A palm-sized classroom rover needs the piece that carries everything else: a 120 g battery box, 65 × 60 mm, on top, four wheel drives at its sides and a servo at its nose. Measured from the rear end and down from the battery's seat, the drives' cases (23 × 12.4 mm) have their middles at 21.5 and 105 mm, 14.5 mm down. They pass outward until their ears, with M2 holes 28 mm apart along the rover, meet faces 71 mm apart; the nose servo has the same case and holes, set across the rover 131.5 mm from the rear, with its output, 5.4 mm off the case's middle, on the centre line, and two M3 deck posts stand 55 mm apart, 6.5 mm from the rear. Tyres leave 87 mm between them, nothing may hang lower than 29 mm, each wheel brings up to 1.6 N sideways 44.5 mm down, the mass limit is 60 g, and 10,000 are needed a year.

Top and sides must be square to each other and light, so I fold one sheet instead of adding brackets. In 1.5 mm aluminium 5052-H32 it weighs about 50 g; steel would be near 150.

At 10,000 a year a die pays: all openings are pierced flat, then two flanges are bent down, 74 mm apart outside. Windows of 23.4 × 12.7 mm start 5 mm below the bend, so they stay true. The flanges reach 25 mm down only at the drives, which leaves 4 mm of sheet under each window; between these lugs they are 7.5 mm deep. The wheel's side force gives about 10 MPa at the screw holes.

The nose narrows to 60 mm where the flanges end, so the bends run out freely. Its servo window sits 5.4 mm off centre. A cross slot takes the posts, and its notch lets wires through. Three slots in a fan, six holes and a slot along the nose all pass M3 screws.

CAD program (CadQuery, mm):

```python
"""Base plate. z = 0 is the top face."""

import math
import cadquery as cq

SHEET = 1.5
BEND_R = 1.5
PLATE_L, PLATE_W, PLATE_H = 156, 74, 25
FLANGE_L = 128
STRIP_H = 7.5  # depth of the flange between its lugs
AXLE_DROP = 14.5  # axles below the top face
LUG_Y = (-21.5, -105)  # middles of the rear and the front motor window
LUG_FOOT, LUG_SLOPE, LUG_R, LUG_ROOT_R, LUG_BLEND_R = 33.5, 18, 8, 4, 15
NOSE_W, NOSE_TIP_W, NOSE_KINK_Y = 60, 46, -137.5
NOSE_ROOT_R, NOSE_KINK_R, NOSE_TIP_R = 0.8, 25, 2
PUNCH_R = 0.4  # corners of slots and windows
M3_CLEAR, M2_CLEAR = 3.2, 2.2
CROSS_SLOT_L, CROSS_SLOT_Y = 60, -6.5
NOTCH_W, NOTCH_Y = 10, -13
SLOT_W = M3_CLEAR  # square to each slot: all of them pass an M3 screw (ISO 273, fine)
FAN_Y = (-30, -80)
FAN_X = (28, 9.5)  # middle of a slanted slot at its rear and its front end
PLATE_HOLES = [(20, -78), (15, -85), (15, -109)]  # on both sides
NOSE_SLOT_X, NOSE_SLOT_Y = 21.5, (-136.5, -147.5)  # middle of an arm's end; that end, and the middle of the cross piece
NOSE_SLOT_SLOPE, NOSE_SLOT_R = 20, 1
NOSE_WINDOW_Y = -131.5
WINDOW_L, WINDOW_W, EAR_PITCH = 23.4, 12.7, 28  # the mount of a 9 g micro servo
OUTPUT_OFF = 5.4  # output axis from the middle of case and window


def tan(degrees):
    return math.tan(math.radians(degrees))


def both_sides(half):
    """A closed outline from its corners on the +x side."""
    return [*half, *[(-x, y, r) for x, y, r in reversed(half)]]


def oblong(x, y, across, along, r=PUNCH_R):
    return [(x + i * across / 2, y + j * along / 2, r) for i, j in ((1, -1), (1, 1), (-1, 1), (-1, -1))]


def slot_edge(x, y, slope, edge, at):
    """The point at y = at on one edge (1 or -1) of a slot whose middle runs through (x, y), with that slope dx/dy."""
    return x + slope * (at - y) + edge * SLOT_W / 2 * math.hypot(1, slope), at


def rounded(corners):
    """A sketch through corners (x, y, radius)."""
    outline = cq.Sketch().polygon([corner[:2] for corner in [*corners, corners[0]]])
    for x, y, r in corners:
        if r:
            outline = outline.vertices(cq.selectors.NearestToPointSelector((x, y, 0))).fillet(r).reset()
    return outline


NOSE = [(NOSE_W / 2, -FLANGE_L, NOSE_ROOT_R), (NOSE_W / 2, NOSE_KINK_Y, NOSE_KINK_R), (NOSE_TIP_W / 2, -PLATE_L, NOSE_TIP_R)]
CROSS_SLOT = both_sides([(x, y, PUNCH_R) for x, y in (
    (CROSS_SLOT_L / 2, CROSS_SLOT_Y + M3_CLEAR / 2), (CROSS_SLOT_L / 2, CROSS_SLOT_Y - M3_CLEAR / 2),
    (NOTCH_W / 2, CROSS_SLOT_Y - M3_CLEAR / 2), (NOTCH_W / 2, NOTCH_Y))])
FAN_SLOPE = (FAN_X[0] - FAN_X[1]) / (FAN_Y[0] - FAN_Y[1])
FAN_SLOTS = [[(*slot_edge(side * FAN_X[0], FAN_Y[0], side * FAN_SLOPE, edge, FAN_Y[end]), PUNCH_R) for end, edge in ((0, 1), (0, -1), (1, -1), (1, 1))] for side in (-1, 0, 1)]
NOSE_SLOT = both_sides([(*slot_edge(NOSE_SLOT_X, NOSE_SLOT_Y[0], tan(NOSE_SLOT_SLOPE), edge, y), r) for edge, y, r in (
    (-1, NOSE_SLOT_Y[1] + SLOT_W / 2, NOSE_SLOT_R), (-1, NOSE_SLOT_Y[0], PUNCH_R), (1, NOSE_SLOT_Y[0], PUNCH_R), (1, NOSE_SLOT_Y[1] - SLOT_W / 2, NOSE_SLOT_R))])
NOSE_WINDOW = oblong(-OUTPUT_OFF, NOSE_WINDOW_Y, WINDOW_L, WINDOW_W)  # puts the nose servo's output on the centre line
TOP_HOLES = [(side * x, y) for x, y in PLATE_HOLES for side in (-1, 1)]
NOSE_HOLES = [(-OUTPUT_OFF + side * EAR_PITCH / 2, NOSE_WINDOW_Y) for side in (-1, 1)]
LUG_WINDOWS = [oblong(y, -AXLE_DROP, WINDOW_L, WINDOW_W) for y in LUG_Y]  # (y, z), as the holes below
LUG_HOLES = [(y + side * EAR_PITCH / 2, -AXLE_DROP) for y in LUG_Y for side in (-1, 1)]


def flange_edge():
    """Corners (y, z, radius) of a flange's free edge, from the tail to the nose."""
    rear, front = LUG_Y
    foot = LUG_FOOT / 2
    root = foot + (PLATE_H - STRIP_H) * tan(LUG_SLOPE)
    return [(0, (-rear - foot) / tan(LUG_SLOPE) - PLATE_H, LUG_BLEND_R),
            (rear + foot, -PLATE_H, LUG_R), (rear - foot, -PLATE_H, LUG_R), (rear - root, -STRIP_H, LUG_ROOT_R),
            (front + root, -STRIP_H, LUG_ROOT_R), (front + foot, -PLATE_H, LUG_R), (front - foot, -PLATE_H, LUG_R),
            (-FLANGE_L, (FLANGE_L + front - foot) / tan(LUG_SLOPE) - PLATE_H, LUG_BLEND_R)]


half, bend = PLATE_W / 2, BEND_R + SHEET
channel = both_sides([(half, 0, bend), (half, -PLATE_H, 0), (half - SHEET, -PLATE_H, 0), (half - SHEET, -SHEET, BEND_R)])
side_view = [(0, SHEET, 0), *flange_edge(), (-FLANGE_L, SHEET, 0)]
top = both_sides([(half - bend, 0, 0), (half - bend, -FLANGE_L, 0), *NOSE])
openings = [CROSS_SLOT, *FAN_SLOTS, NOSE_SLOT, NOSE_WINDOW]

plate = (
    cq.Workplane("XZ").placeSketch(rounded(channel)).extrude(FLANGE_L)
    .intersect(cq.Workplane("YZ").placeSketch(rounded(side_view)).extrude(PLATE_W, both=True))
    .cut(cq.Workplane("YZ").placeSketch(*[rounded(window) for window in LUG_WINDOWS]).extrude(PLATE_W, both=True))
    .cut(cq.Workplane("YZ").pushPoints(LUG_HOLES).circle(M2_CLEAR / 2).extrude(PLATE_W, both=True))
    .union(cq.Workplane("XY").placeSketch(rounded(top)).extrude(-SHEET))
    .cut(cq.Workplane("XY").placeSketch(*[rounded(opening) for opening in openings]).extrude(-SHEET))
    .cut(cq.Workplane("XY").pushPoints(TOP_HOLES).circle(M3_CLEAR / 2).extrude(-SHEET))
    .cut(cq.Workplane("XY").pushPoints(NOSE_HOLES).circle(M2_CLEAR / 2).extrude(-SHEET))
)

result = plate
```
